Please design the arm that carries a mower's blade motor and swings it 30° sideways. The spindle axis is the datum, with heights from the cutting plane.

The arm hangs on a vertical column 130 mm away. The column is 17 mm in diameter, with a flat 7 mm from its axis. The flat faces square to the arm, toward the side to which the arm swings (+x). It ends at height 32 mm with an M6 thread in its end.

The motor is 56 mm across and stands from 29 to 79 mm on a round shield. The shield's top lies at 29 mm and has four 4 mm holes on a 39 mm radius, at 45° to the arm. A 4.5 mm cable leaves the motor upward, 16 mm from the spindle and square to the arm, on the side away from the swing; its plug passes an 18 mm hole.

The chassis floor is at 47 mm. Over the spindle a pocket leaves 38 mm radius up to 110 mm.

Motor, shield and disc weigh 1.2 kg, tripled in jolts. The swing drive stalls at 7.5 N m. Wet grass and hosing are normal. Volume is 60,000 a year.

The arm must hold the spindle square to the column and cover the motor. One A380 die casting does both. It is open below, so the die needs no slides.

A bell with 3 mm walls covers the motor. It is 62 mm wide inside at its mouth and tapers 1.5°, which still clears the motor's top by 1.7 mm all round. An 18 mm hole in its roof passes the plug and takes a grommet.

The beam is a 40 mm wide, 16 mm deep channel that stays 2 mm below the chassis floor. One long rib and four cross ribs stiffen it.

The column stands in a D-shaped socket. The socket widens upward by 1° so that it can be cast. Its floor therefore squares the column, and an M6 screw from below pulls the two together. The flat carries the swing torque.

Four posts take the shield's screws from below, so the shield closes the bell.

CAD program (build123d, mm):

```python
"""Cutter arm. A bell over the blade motor, on an arm that swings with the column. Its origin is the spindle."""

import math
from build123d import *

WALL = 3
PILOT = {2.9: 2.3, 3.5: 2.8, 4.2: 3.3}  # cored holes for thread-forming screws
CLEAR = {2.9: 3.3, 3: 3.4, 3.5: 4, 4: 4.5, 4.2: 4.7, 6: 6.6}
BOSS = {2.9: 6, 3.5: 7, 4.2: 8.4}
PLUG_HOLE = 18
ARM = 130
SHIELD_SCREWS = 39
ARM_Z = (29, 45)
BELL_TOP = 85
BLADE_MOTOR = (56, 50)
COLUMN_D = 17
CARRIAGE_Z = (99, 133)
COLUMN_TOP = 147


def tan(degrees):
    return math.tan(math.radians(degrees))


def polar(r, degrees):
    return r * math.cos(math.radians(degrees)), r * math.sin(math.radians(degrees))


def around(r, count, first=0):
    return [polar(r, first + 360 * k / count) for k in range(count)]


def rect(x0, x1, y0, y1, r=0):
    return [(x0, y0, r), (x1, y0, r), (x1, y1, r), (x0, y1, r)]


def centred(w, h, r=0, x=0, y=0):
    return rect(x - w / 2, x + w / 2, y - h / 2, y + h / 2, r)


def outline(corners, inset=0, level=0, plane=Plane.XY):
    """A closed wire through corners (u, v, radius), moved inward by inset."""
    points = [Vector(c[0], c[1], level) for c in corners]
    sense = math.copysign(1, sum(a.cross(b).Z for a, b in zip(points, points[1:] + points[:1])))
    arcs = []
    for k, (point, corner) in enumerate(zip(points, corners)):
        a, b = (point - points[k - 1]).normalized(), (points[(k + 1) % len(points)] - point).normalized()
        turn = math.atan2(a.cross(b).Z, a.dot(b))
        point += Vector(-a.Y - b.Y, a.X + b.X) * (sense * inset / (1 + a.dot(b)))
        r = max(corner[2] - inset * sense * math.copysign(1, turn), 0.25) if len(corner) > 2 and corner[2] else 0
        reach = r * math.tan(abs(turn) / 2)
        arcs.append([point - a * reach, point + (b - a).normalized() * r * (1 / math.cos(turn / 2) - 1), point + b * reach] if r else [point])
    edges = []
    for arc, after in zip(arcs, arcs[1:] + arcs[:1]):
        arc, start = [plane.from_local_coords(p) for p in arc], plane.from_local_coords(after[0])
        edges += [Edge.make_three_point_arc(*arc), Edge.make_line(arc[2], start)] if len(arc) > 1 else [Edge.make_line(arc[0], start)]
    return Wire(edges)


def sketch(corners, level=0, plane=Plane.XY, inset=0):
    return Face(outline(corners, inset, level, plane))


def pad(corners, z0, z1, draft=1, inset=0, plane=Plane.XY):
    """An outline carried from z0 to z1, narrowing by its draft."""
    if not draft:
        return Solid.extrude(sketch(corners, z0, plane, inset), plane.z_dir * (z1 - z0))
    return Solid.make_loft([outline(corners, inset, z0, plane), outline(corners, inset + abs(z1 - z0) * tan(draft), z1, plane)], ruled=True)


def peg(x, y, d, z0, z1, draft=0, plane=Plane.XY):
    """A round post or hole, d across at z0."""
    foot = Plane(plane.from_local_coords((x, y, z0)), z_dir=plane.z_dir * math.copysign(1, z1 - z0))
    return Solid.make_cone(d / 2, d / 2 - abs(z1 - z0) * tan(draft), abs(z1 - z0), foot) if draft else Solid.make_cylinder(d / 2, abs(z1 - z0), foot)


def pilot(x, y, size, mouth, end):
    """The cored hole for a thread-forming screw."""
    return peg(x, y, PILOT[size] + 0.1, mouth, end, 0.6)


def common(a, b):
    return Compound(a.intersect(b).solids())


SHIELD_HOLES = around(SHIELD_SCREWS, 4, 45)
BELL_GROMMET = (-16, 0)
COLUMN_FOOT = ARM_Z[0] + WALL
COLUMN_FLATS = [(7, COLUMN_FOOT, ARM_Z[1] + 0.5), (6.5, CARRIAGE_Z[1], COLUMN_TOP)]  # height over the axis, from, to; the lower ends clear of the arm, which seats on the foot alone

(z0, z1), r = ARM_Z, BLADE_MOTOR[0] / 2 + 3
beam = [(20, 0), (20, ARM + 20, 19), (-20, ARM + 20, 19), (-20, 0)]
seat = common(peg(0, ARM, COLUMN_D, COLUMN_FOOT, z1, -1), pad(rect(-COLUMN_D, COLUMN_FLATS[0][0] + 0.01, ARM - COLUMN_D, ARM + COLUMN_D), COLUMN_FOOT, z1, -1))  # its floor locates and squares the column
with BuildPart() as arm:
    add(pad(beam, z0, z1, 2))
    add(pad(beam, z0, z1 - WALL, 2, WALL), mode=Mode.SUBTRACT)
    add([peg(0, 0, 2 * (r + WALL), z0, BELL_TOP, 1.5), common(peg(0, 0, 2 * (r + WALL) + 0.2, z0, z1 - 1, -2), pad(beam, z0, z1, 2, 1)), peg(0, ARM, COLUMN_D + 7, z1 - 1, z0, 2)] + [peg(x, y, BOSS[3.5] + 0.6, z0, z1, 1) for x, y in SHIELD_HOLES]
        + [Rot(0, 0, 45 + 90 * k) * pad(rect(r + 1, SHIELD_SCREWS, -1.3, 1.3), z0, z1 - 1) for k in range(4)]
        + [pad(centred(37, 2.8, 0, 0, y), z1 - 1, z0 + 1, 2) for y in range(ARM, 40, -25)] + [pad(rect(-1.4, 1.4, r + 1, ARM + 18), z1 - 1, z0 + 2, 2)])
    add([peg(0, 0, 2 * r, z0, BELL_TOP - WALL, 1.5), peg(*BELL_GROMMET, PLUG_HOLE, BELL_TOP, BELL_TOP - WALL, -2), seat, peg(0, ARM, CLEAR[6], COLUMN_FOOT, z0, -2)]
        + [pilot(x, y, 3.5, z0, z1 - 2) for x, y in SHIELD_HOLES], mode=Mode.SUBTRACT)

result = arm.part
```
